After each snap, the breaker foot of a tile cutter must rise by itself. It hangs from plates that turn on a main shaft, and one spring on each side turns them back. Datum: shaft axis and the cutter's mid-plane.
- The spring sits round a fixed boss, at most 23.4 mm across.
- Its coil must stay within 16 mm of the axis, and between 35.3 and 51 mm from the mid-plane.
- It bears on a fixed 10 mm rod, 23 mm from the axis, and on an 8 mm pin, 29 mm from the axis, which turns with the plates and ends 42 mm from the mid-plane.
- The pin stands 26 degrees from the rod with the foot up and 110 degrees with it fully down. The spring pulls it back toward the rod.
- With the foot up it must still give 50 N·mm, even if its legs are 15 degrees out.
- This is the near side's hand: 8,000 a year.

A torsion spring fits because rod, pin and boss already surround one axis. It is wound from 2.2 mm spring steel wire, with 4.74 turns at 27.8 mm mean diameter in its free form.

The rate is 206,000 x 2.2⁴ / (64 x 27.8 x 4.74) = 572 N·mm per radian, or 10 per degree. I set it to be wound 34 degrees with the foot up. The coil's shift onto its boss takes at most an estimated 9 and the legs up to 15, which leaves 10 degrees, or 100 N·mm. Fully down it is wound 118 degrees: 1,180 N·mm and about 1,130 MPa in the wire, which is work for spring wire only.

The coil's bore is 24.2 mm in mid-stroke and closes to about 23.8 mm at the bottom, still clear of the boss. A pitch of 2.5 mm leaves 0.3 mm between turns in the free form and 0.1 mm fully down, and the coil keeps within its axial room.

The limit of 16 mm from the axis sets the coil's diameter. With the foot up the coil is at its widest, and both legs press it against one side of the boss. A coil of 28 mm mean diameter in mid-stroke would open to 28.9 mm, and its far side would reach 28.9 - 11.7 = 17.2 mm. Coiled at 27.8 mm, the spring is 27.3 mm with the foot up and reaches 27.3 - 11.7 = 15.6 mm. Coiled 0.3 mm wider or narrower, it still keeps within 16 mm and clears the boss.

The legs run straight off the coil. In mid-stroke the pin touches one 22.5 mm along, so it is 25 mm long. The rod touches the other at 12.5 mm, and that leg is 19 mm.

The program draws the spring in its free form, as it is to be coiled. In mid-stroke, with the pin 80 degrees from the rod, it is already wound 34 + 54 = 88 degrees, and its coil turns through 1,796 degrees from leg to leg. Made to that shape, it would be slack with the foot up. The free form therefore has 88 degrees less turn: 1,708 degrees, or 4.74 turns, with the same legs.

The part in FreeCAD (millimetres):

```python
"""Near return spring, drawn in its free form; fitted, it is wound 88 degrees in mid-stroke.

The z axis is the shaft's axis and runs outward; z = 0 lies 37 mm from the cutter's mid-plane.
"""

from math import acos, cos, degrees, radians, sin

import FreeCAD as App
import Part
from FreeCAD import Vector

STOP_R = 23
STOP_D = 10
CRANK_ANGLE = -26
TIE_R = 29
TIE_ANGLE = 126
TIE_D = 8
COIL_R = 13.9  # in the free form
FITTED_R = 13.2  # in mid-stroke, wound
COIL_WIRE = 2.2
COILS_WOUND = 5
COIL_PITCH = 2.5
COIL_LEG = (25, 19)
COIL_PRELOAD = 88  # degrees that the spring is wound in mid-stroke


def polar(r, angle):
    return r * cos(radians(angle)), r * sin(radians(angle))


COIL_FROM = CRANK_ANGLE + TIE_ANGLE + degrees(acos((FITTED_R + (TIE_D + COIL_WIRE) / 2) / TIE_R))
FITTED_TURN = COILS_WOUND * 360 + 180 - degrees(acos((FITTED_R + (STOP_D + COIL_WIRE) / 2) / STOP_R)) - COIL_FROM
COIL_TURN = FITTED_TURN - COIL_PRELOAD
COIL_L = COIL_PITCH * COIL_TURN / 360


def coil_path():
    """One leg turns the plates up by their pin, the other bears on the fixed rod."""
    coil = Part.makeHelix(COIL_PITCH, COIL_L, COIL_R).Edges[0]
    start, end = coil.valueAt(coil.FirstParameter), coil.valueAt(coil.LastParameter)
    tie_leg = Part.LineSegment(start - Vector(0, COIL_LEG[0], 0), start).toShape()
    stop_leg = Part.LineSegment(end, end + Vector(*polar(COIL_LEG[1], COIL_TURN + 90), 0)).toShape()
    return Part.Wire([tie_leg, coil, stop_leg])


profile = Part.Wire(Part.Circle(Vector(COIL_R, -COIL_LEG[0], 0), Vector(0, 1, 0), COIL_WIRE / 2).toShape())
spring = coil_path().makePipeShell([profile], True, False)

result = spring
Part.show(result)
```
